Under a small quadcopter's main board, whose underside is at z 20, a cover must close the body and carry a video module, a downward camera and the power button; z is from the ground, x and y from the middle between the four rotors, in mm. It fits between four duct walls of radius 40 round (±48.5, ±62.5) and, off the middle, frame walls with their inner faces at x -32.7 and 51.3, and is fixed to bosses that end at z 18.8 at (0, ±26) and (55.5, 0) and at z 30 at (-37.5, 0). Behind x 51.3 the frame's tail leaves it a width of 29.5, up to x 60.5. In front it lies under the nose's floor, at z 16, and must cover a cable hatch there, from x -40.9 to -34.3 and within y ±7.5. The module is 22 x 24 with holes at (-14.5, 9.5) and (2.5, -9.5), the camera is 8 x 8 at (-27, 0), the 8 mm button works a switch at (29, 0), and motor bridges near (±13.5, ±20) give off up to 2.5 W together; ordinary landings don't reach this part, of which we build 100,000 a year.

The video module and camera need depth below the board, so the cover is a tray with its underside at z 7.5, still clear of the ground. Thin wings at z 15 to 16 reach out between the ducts. A shallower chin in front, down to z 12, covers the hatch. It is ABS, moulded with 1 mm walls, and the tray's sides slope by 6 degrees.

Hollow posts rise to the bosses, the front one to z 30, and their screws are sunk from below. Two bosses hold the module at z 12.7. A square rim locates the camera over a window that widens downward. The button runs in an 8.3 mm guide, 5 mm long, and a post beside it takes a washer-head screw that keeps it in.

Slots 1.3 mm wide lie in the tray's floor and in the wings beside the bridges, so that air can rise past them.

The part in CadQuery (millimetres):

```python
"""Belly cover."""

from math import radians, tan
import cadquery as cq

WALL, DRAFT, GAP = 1, 1, 0.1
SIDES = (-1, 1)
ROTOR_X, ROTOR_Y = 48.5, 62.5
THROAT_R = 39
DUCT_Z = 15
WEB_END_X = 52.5
STEP_X = -34
TAIL_X = 61.7
FLANK = [(-36.5, 19.1), (0, 18.8), (25, 18.1), (45, 17), (TAIL_X, 15.9), (75, 14.9)]  # x, half width
BAY_X1, BAY_Y, BAY_Z, SOLE_Z = 36, 17, 7.5, 16
CHIN_X, CHIN_Y, CHIN_Z, WING_Y = -47.5, 9, 12, 42
BOARD_Y = 20
MOTOR_SOCKET_X = 13.5
BUTTON_X = 29
BUTTON_D = 8
BUTTON_PLAY = 0.5
SWITCH_TRAVEL = 0.25
BUTTON_GUIDE = 5
BUTTON_FLANGE = 1
BUTTON_TRAVEL = BUTTON_PLAY + SWITCH_TRAVEL
KEEPER, KEEPER_Z = (BUTTON_X, 7.1), BAY_Z + BUTTON_GUIDE + BUTTON_FLANGE + BUTTON_TRAVEL + 0.3  # a washer head keeps the button in the cover
VIDEO_Z = 12.7
VIDEO_SCREWS = [(-14.5, 9.5), (2.5, -9.5)]
FLOW_X, FLOW_HALF = -27, 4
BELLY_SCREWS, BELLY_BOSS_Z = [(0, -26), (0, 26), (55.5, 0)], 18.8
NOSE_SCREW, NOSE_POST_Z = (-37.5, 0), 30
BOSS_D, PILOT_D, CLEAR_D, HEAD_D = 3.6, 1.35, 1.9, 3.6  # for 1.7 thread-forming screws
BAY_FLOOR = BAY_Z + WALL


def lean(height, angle=DRAFT):
    return height * tan(radians(angle))


def block(x0, x1, y0, y1, z0, z1, taper, radius=0):
    """A rectangle at z0, carried to z1 and narrowing by taper."""
    less = lean(abs(z1 - z0), taper)
    start = cq.Sketch().rect(x1 - x0, y1 - y0)
    end = cq.Sketch().rect(x1 - x0 - 2 * less, y1 - y0 - 2 * less)
    if radius:
        start = start.vertices().fillet(radius).reset()
        end = end.vertices().fillet(radius - less).reset()
    return (
        cq.Workplane("XY", origin=((x0 + x1) / 2, (y0 + y1) / 2, z0))
        .placeSketch(start, end.moved(cq.Location(cq.Vector(0, 0, z1 - z0))))
        .loft(ruled=True)
    )


def turned(points, at=(0, 0)):
    """A profile of (radius, z) turned about the vertical through at."""
    return (
        cq.Workplane("XZ", origin=(at[0], at[1], 0))
        .polyline(points)
        .close()
        .revolve(360, (0, 0, 0), (0, 1, 0))
    )


def post(d, z0, z1, taper=0, at=(0, 0)):
    """A round of diameter d at z0, carried to z1 and narrowing by taper."""
    return turned([(0, z0), (d / 2, z0), (d / 2 - lean(abs(z1 - z0), taper), z1), (0, z1)], at)


def pilot(z0, z1, at=(0, 0)):
    """A screw's pilot hole with its lead-in at z0."""
    way = 1 if z1 > z0 else -1
    return turned([(0, z0), (PILOT_D / 2 + 0.3, z0), (PILOT_D / 2, z0 + 0.3 * way), (PILOT_D / 2, z1), (0, z1)], at)


def slots(x, y, z, length, count, pitch=2.8):
    """A row of vents along y, centred on (x, y), through the wall above z."""
    return (
        cq.Workplane("XY", origin=(x, y, z))
        .rarray(1, pitch, 1, count)
        .slot2D(length, 1.3)
        .extrude(WALL)
    )


def both(half):
    """An outline that is symmetric about the x axis, from its half at +y."""
    return [*half, *[(x, -y) for x, y in reversed(half)]]


def flank(x):
    """The body's half width at x."""
    (x0, y0), (x1, y1) = next(pair for pair in zip(FLANK, FLANK[1:]) if x <= pair[1][0])
    return y0 + (y1 - y0) * (x - x0) / (x1 - x0)


def belly_hollows(inset=0.0):
    """Equipment bay and chin."""
    shapes = []
    for x0, x1, half, z, radius in ((STEP_X, BAY_X1, BAY_Y, BAY_Z, 3), (CHIN_X, STEP_X + 5, CHIN_Y, CHIN_Z, 2.5)):
        top = SOLE_Z + 2 if inset else SOLE_Z
        more = lean(top - DUCT_Z, 6) - inset
        tray = block(x0 - more, x1 + more, -half - more, half + more, top, z + inset, 6, radius + more + 0.5)
        shapes.append(tray.faces("<Z").edges().fillet(1.6 - inset))
    bay, chin = shapes
    return bay.union(chin)


def make_belly_cover():
    top, floor = SOLE_Z, BAY_FLOOR

    # wings
    inset = WALL + 0.4
    outline = both([(STEP_X + GAP + inset, WING_Y), (WEB_END_X - inset, WING_Y),
                    (WEB_END_X - inset, flank(WEB_END_X) - inset), (TAIL_X - inset, flank(TAIL_X) - inset)])
    throats = (
        cq.Workplane("XY", origin=(0, 0, DUCT_Z - 1))
        .pushPoints([(x * ROTOR_X, y * ROTOR_Y) for x in SIDES for y in SIDES])
        .circle(THROAT_R + WALL + 0.2)
        .extrude(top - DUCT_Z + 2)
    )
    belly = (
        cq.Workplane("XY", origin=(0, 0, DUCT_Z))
        .polyline(outline)
        .close()
        .extrude(top - DUCT_Z)
        .cut(throats)
    )

    belly = belly.union(belly_hollows()).cut(belly_hollows(WALL))

    belly = belly.union(post(HEAD_D + 2.4, CHIN_Z + 0.5, NOSE_POST_Z, 0.8, NOSE_SCREW))
    belly = belly.cut(post(HEAD_D + 0.4, CHIN_Z - 1, NOSE_POST_Z - WALL, 0.8, NOSE_SCREW))
    for at in BELLY_SCREWS:
        belly = belly.union(post(HEAD_D + 2.5, top, BELLY_BOSS_Z, DRAFT, at))
        belly = belly.cut(post(HEAD_D, DUCT_Z, BELLY_BOSS_Z - WALL, DRAFT, at))
    for at in [*BELLY_SCREWS, NOSE_SCREW]:
        belly = belly.cut(post(CLEAR_D, DUCT_Z, 40, 0, at))
    for at in VIDEO_SCREWS:
        belly = belly.union(post(BOSS_D, floor, VIDEO_Z, DRAFT, at))
        belly = belly.cut(pilot(VIDEO_Z, floor - 0.1, at))

    half = FLOW_HALF + GAP
    belly = (
        belly
        .union(block(FLOW_X - half - 1.3, FLOW_X + half + 1.3, -half - 1.3, half + 1.3, floor, floor + 2.5, DRAFT))
        .cut(cq.Workplane("XY", origin=(FLOW_X, 0, floor)).rect(2 * half, 2 * half).extrude(3))
        .cut(post(7, BAY_Z, floor, 35, (FLOW_X, 0)))
    )

    belly = (
        belly
        .union(post(BUTTON_D + 2.6, floor, BAY_Z + BUTTON_GUIDE, DRAFT, (BUTTON_X, 0)))
        .union(post(BOSS_D, floor, KEEPER_Z, 0.5, KEEPER))
        .union(block(BUTTON_X - 1.2, BUTTON_X + 1.2, BUTTON_D / 2, KEEPER[1], floor, BAY_Z + BUTTON_GUIDE, DRAFT))
        .cut(pilot(KEEPER_Z, floor + 0.5, KEEPER))
        .cut(post(BUTTON_D + 0.3, BAY_Z, BAY_Z + BUTTON_GUIDE, -0.55, (BUTTON_X, 0)))
    )

    # vents
    belly = (
        belly
        .cut(slots(-6, 0, BAY_Z, 22, 5))
        .cut(slots(-6, 0, BAY_Z, 40, 2, pitch=28))
        .cut(slots(14.5, 0, BAY_Z, 14, 9))
    )

    # nine behind the tray and three beside each bridge; air rises past the bridges and leaves at the open ends of the wings
    belly = belly.cut(slots(44, 0, DUCT_Z, 12, 9))
    for x in SIDES:
        for y in SIDES:
            belly = belly.cut(slots(x * MOTOR_SOCKET_X, y * (BOARD_Y + 3), DUCT_Z, 14, 3))
    return belly


result = make_belly_cover()
```
